We need the wheel centre for a small toy rover, four to a set, 80,000 a year. Use the tyre's middle plane as zero, outward positive.

The tyre is soft, 18 wide, and is stretched on by hand. It seats on two beads of 17.1 bore, from 2.6 to 5 on each side of the middle. Between them is a gap 5.2 wide, which beyond 19.8 across widens into the tyre's hollow. It must not creep off sideways when the rover skids round.

The axle is a cross, 4.8 over arms 1.8 thick, and ends at +6.5. A gear's hub on the same axle ends at -9.3; the wheel is pushed on against it, and the tyre must not touch it. The wheel goes on and off by hand.

Loads: up to 37 N down when a child leans on a corner of the toy, and 108 N·mm of torque at stall.

The tyre wants a firm seat, so the barrel is 17.6 across and 10 wide, which stretches the beads by 0.5. A rib 19.6 across and 5.2 wide at its foot stands between the beads and keeps the tyre from walking off in a skid.

The hub reaches inward to -9.3, where it meets the gear. The tyre's side is at -9, so it clears by 0.3. Outward the hub stops at 3.6.

ABS, injection moulded, is stiff enough and grips the axle. The cross hole is 0.02 tight on a short ring at the middle and widens with the draft toward both ends, so it still pulls off by hand.

The barrel wall is 1.5 and the web 1.6. Four 2.4 holes cut into the thick quarters of the hub between the axle's arms, and four of 1.3 lie farther out, in line with the arms. On the same diagonals as the 2.4 holes they would leave only 0.35 of web between each pair, too thin to be sure to fill; turned by 45° from there, they leave 2.7.

CAD program (build123d, mm):

```python
"""Rim. The wheel's middle plane is z = 0, its outer face +z."""

import math
from build123d import *

GAP = 0.1  # half of it widens the cross hole's mouth across the arms' tips
GRIP = 0.02  # interference on the axle, so that the wheel goes on and off by hand; the mould is tuned to it
DRAFT = 0.6
EDGE = 0.15
LEAD_IN = 0.3
AXLE_D = 4.8
AXLE_ARM = 1.8
FLANK_LEAD = 0.2  # lead-in on each flank of an axle's nose and of a cross hole's mouth
AXLE_SEAT = 1.2  # width of the ring that grips in a cross hole
RIM_D = 17.6
RIM_W = 10
RIM_WALL = 1.5
RIM_RIB_D = 19.6
RIM_RIB_W = 5.2
RIM_WEB = 1.6
RIM_HUB_D = 7.1  # leaves a wall that fills
RIM_HUB_IN, RIM_HUB_OUT = 9.3, 3.6  # from the wheel's middle plane
RIM_HOLES = [(2.4, 4.2), (1.3, 6.4)]  # diameter, radius of its circle


def corners(x, y):
    return [(i * x, j * y) for i in (-1, 1) for j in (-1, 1)]


def posts(d, z0, z1, at=((0, 0),), taper=0, plane=Plane.XY, mode=Mode.ADD):
    """Round posts or holes, d across at z0; they narrow by taper toward z1."""
    far = d - 2 * abs(z1 - z0) * math.tan(math.radians(taper))
    low, high = (d, far) if z1 > z0 else (far, d)
    with Locations(*[plane.location * Pos(x, y, (z0 + z1) / 2) for x, y in at]):
        Cone(low / 2, high / 2, abs(z1 - z0), mode=mode) if taper else Cylinder(d / 2, abs(z1 - z0), mode=mode)


def turned(profile, mode=Mode.ADD):
    """A profile of (radius, z) revolved about z."""
    with BuildSketch(Plane.XZ) as section:
        with BuildLine():
            Polyline(*profile, close=True)
        make_face()
    revolve(section.sketch, Axis.Z, mode=mode)


def both_ends(half):
    """A profile and its mirror image in z = 0."""
    return [*half, *[(r, -z) for r, z in reversed(half)]]


def cross(d=AXLE_D, arm=AXLE_ARM):
    with BuildSketch() as section:
        Rectangle(d + 1, arm)
        Rectangle(arm, d + 1)
        Circle(d / 2, mode=Mode.INTERSECT)
    return section.sketch


def cross_hole(z0, z1, low=-AXLE_SEAT / 2, high=AXLE_SEAT / 2, grip=GRIP):
    """Seat of a cross axle: the flanks carry the torque, a ring from low to high grips the arms' tips, and the rest widens by the draft to a flared mouth."""
    extrude(Pos(Z=low) * cross(AXLE_D - grip), amount=high - low, mode=Mode.SUBTRACT)
    for start, end in ((low, z0), (high, z1)):
        if abs(end - start) > GAP:
            wider, throat = 2 * abs(end - start) * math.tan(math.radians(DRAFT)), end - math.copysign(LEAD_IN, end - start)
            sections = [(start, AXLE_D - grip, AXLE_ARM), (throat, AXLE_D + wider, AXLE_ARM + wider), (end, AXLE_D + wider + GAP / 2, AXLE_ARM + wider + 2 * FLANK_LEAD)]
            loft([Pos(Z=z) * cross(d, arm) for z, d, arm in sections], ruled=True, mode=Mode.SUBTRACT)


def hub(d, z0, z1, at=((0, 0),)):
    """A boss that narrows from z = 0 toward both its ends."""
    posts(d, 0, z0, at, DRAFT)
    posts(d, 0, z1, at, DRAFT)


def diagonal(radius):
    return corners(radius / math.sqrt(2), radius / math.sqrt(2))


def on_arms(radius):
    """Four places in line with the axle's arms."""
    return [(radius, 0), (0, radius), (-radius, 0), (0, -radius)]


r, end = RIM_D / 2, RIM_W / 2
lean = end * math.tan(math.radians(DRAFT))
with BuildPart() as rim:
    half = [(r - RIM_WALL, end), (r - lean - EDGE, end), (r - lean, end - EDGE), (r, RIM_RIB_W / 2), (RIM_RIB_D / 2 - lean, RIM_RIB_W / 2 - LEAD_IN)]
    turned([(r - RIM_WALL - lean, 0), *half, (RIM_RIB_D / 2, 0), *both_ends(half)[len(half):]])
    posts(RIM_D - RIM_WALL, -RIM_WEB, 0)
    hub(RIM_HUB_D, -RIM_HUB_IN, RIM_HUB_OUT)
    for (d, radius), places in zip(RIM_HOLES, (diagonal, on_arms)):  # staggered, so that the web between them fills
        posts(d, 0, RIM_HUB_OUT, places(radius), -DRAFT, mode=Mode.SUBTRACT)
        posts(d, 0, -RIM_HUB_IN, places(radius), -DRAFT, mode=Mode.SUBTRACT)
    cross_hole(-RIM_HUB_IN, RIM_HUB_OUT)

result = rim.part
```
